At each end of its travel a robot's upper arm runs against a cast aluminium lug. This part softens that contact.

- It is glued to the flank of a steel stop head. The flank is flat, 25 mm wide and 16 mm high; there is one on each side of the head.
- The lug's flat face meets it squarely and covers about 10 mm of the 25 mm width.
- The drive can hold 433 N m against it, at about 90 mm from the axis.
- No more than 5 mm may stand between head and lug.
- Indoors, some oil. 600 a year.

A force of 433/0.090 = 4.8 kN on about 10 × 16 mm gives 30 MPa. That is too much for soft rubber, so the pad is polyurethane of 95 Shore A, which also stands oil. Its life at that pressure is to be tested.

The shape is a plain block, 25 × 16 × 4 mm. Extruded strip already has the 25 × 4 mm section, so each pad is one saw cut 16 mm long, with no mould to pay for. It covers the whole flank, which gives the glue its largest area. Both sides of the head take the same pad.

The model, in build123d:

```python
"""J2 stop pad."""

import math
from functools import cache
from build123d import *

STOP_THICK = 25
STOP_HEAD = (26, 16)
STOP_PAD = 4


def prism(plane, outline, z0, z1, mode=Mode.ADD, taper=0):
    extrude(plane.offset(z0) * outline, amount=abs(z1 - z0), dir=plane.z_dir * math.copysign(1, z1 - z0), taper=taper, mode=mode)


def oblong(width, height, r=0, at=(0, 0)):
    with BuildSketch() as outline:
        with Locations(at):
            RectangleRounded(width, height, r) if r else Rectangle(width, height)
    return outline.sketch


@cache
def make_stop_pad():
    with BuildPart() as pad:
        prism(Plane.XY, oblong(STOP_THICK, STOP_PAD), 0, STOP_HEAD[1])
    return pad.part


result = make_stop_pad()
```
